- Job: locks the shin tube of a leg prosthesis in the knee frame, and releases it for fitting.
- Datum: the tube's axis, at the frame's lower end.
- The frame ends in a slit sleeve: 38 mm outside, about 2 mm wall, 20 mm long, with one slit 1.6 mm wide at the back. Above it the frame steps out to 41 mm.
- The tube inside is 34 mm and stands against a shoulder, so body weight doesn't pass through the clamp.
- Load: 40 N m of twist when the wearer pivots, and the pull of the foot in swing.
- The prosthetist works it with one hand tool, many times.
- It shows below the knee; sweat and rain.
- Quantity: 1,000 a year.

The clamp has to close a slit sleeve evenly, so I choose a split ring over the sleeve's full 20 mm, with one screw across the slit. Set screws would dent the tube.

An M5 screw at 8 N m pulls about 8 kN. It has to be of class 12.9, as one of class 8.8 bears only about 6 N m. Round an ideal band that presses with 2π × 8 = 50 kN. At a friction of 0.15 and 17 mm radius it holds 128 N m, three times the need. The sleeve's stiffness will take some of this, so the grip is to be tested.

The ring is 45 mm outside and 38.05 mm inside. Its 3.5 × 20 mm wall bears 8,000 / 69.5 = 115 MPa in tension, plus some bending near the lugs, which suits 7075-T6, milled and anodised.

The lugs are 16 mm wide together and parted by a 1.6 mm slit. One has a clear hole with a spot face and the other is tapped, so no loose nut is needed. Fillets of 3.2 mm join them to the ring, and 0.4 mm chamfers help it over the sleeve.

The model, in build123d:

```python
"""Clamp ring."""

import math
from build123d import *

SLIT = 1.6
LUG_W = 16
LUG_END = 5.5
SPIGOT_D = 38
RING_D, RING_H, RING_SCREW_X = 45, 20, 27


def half_section(outside, bore=()):
    """Half the section of a turned piece: rows of (diameter, z), or (diameter, z, radius) at the end of an arc, both lists rising."""
    bore = list(bore) or [(0, outside[0][1]), (0, outside[-1][1])]
    edges = []
    for rows in (outside, bore):
        for a, b in zip(rows, rows[1:]):
            p, q = Vector(a[0] / 2, 0, a[1]), Vector(b[0] / 2, 0, b[1])
            if len(b) == 2:
                edges.append(Edge.make_line(p, q))
            else:
                rise = b[2] - math.sqrt(b[2] ** 2 - (q - p).length ** 2 / 4)
                edges.append(Edge.make_three_point_arc(p, (p + q) / 2 + Vector(0, 1, 0).cross(q - p).normalized() * rise, q))
    edges += [Edge.make_line((a[0] / 2, 0, a[1]), (b[0] / 2, 0, b[1])) for a, b in ((outside[0], bore[0]), (outside[-1], bore[-1])) if a[:2] != b[:2]]
    return Face(Wire.combine(edges)[0])


def drilled(at, way, d, depth, point=118):
    """The room that a drill leaves: full size to depth, then its point."""
    tip = 0 if point == 180 else d / 2 / math.tan(math.radians(point / 2))
    rows = [(d, 0), (d, depth)] + ([(0, depth + tip)] if tip else [])
    return Solid.revolve(half_section(rows), 360, Axis.Z).moved(Plane(at, z_dir=way).location)


def lead_in(d, z0, z1, c):
    """Rows of a bore that is chamfered at both mouths."""
    return [(d + 2 * c, z0), (d, z0 + c), (d, z1 - c), (d + 2 * c, z1)]


def clamp_plan(d, screw_x):
    """A collar with its pair of lugs."""
    with BuildSketch() as plan:
        Circle(d / 2)
        RectangleRounded(screw_x + LUG_END, LUG_W, 2, align=(Align.MIN, Align.CENTER))
        fillet([v for v in plan.vertices() if abs(math.hypot(v.X, v.Y) - d / 2) < 1e-4 and abs(v.Y) > 1], 3.2)
    return plan.sketch


def clamp_screw_hole(x, z):
    """M5: clear through the lug at +y, with a spot face, and tapped in the one at -y."""
    return [drilled((x, 20, z), (0, -1, 0), d, depth, 180) for d, depth in ((9, 20 - LUG_W / 2), (5.5, 20), (5, 30 + LUG_W / 2))]


RING_BORE, RING_LEAD_IN = SPIGOT_D + 0.05, 0.4

with BuildPart() as ring:
    extrude(clamp_plan(RING_D, RING_SCREW_X), amount=RING_H)
    revolve(half_section(lead_in(RING_BORE, 0, RING_H, RING_LEAD_IN)), Axis.Z, mode=Mode.SUBTRACT)
    Box(40, SLIT, RING_H, align=(Align.MIN, Align.CENTER, Align.MIN), mode=Mode.SUBTRACT)
    add(clamp_screw_hole(RING_SCREW_X, RING_H / 2), mode=Mode.SUBTRACT)

result = ring.part
```
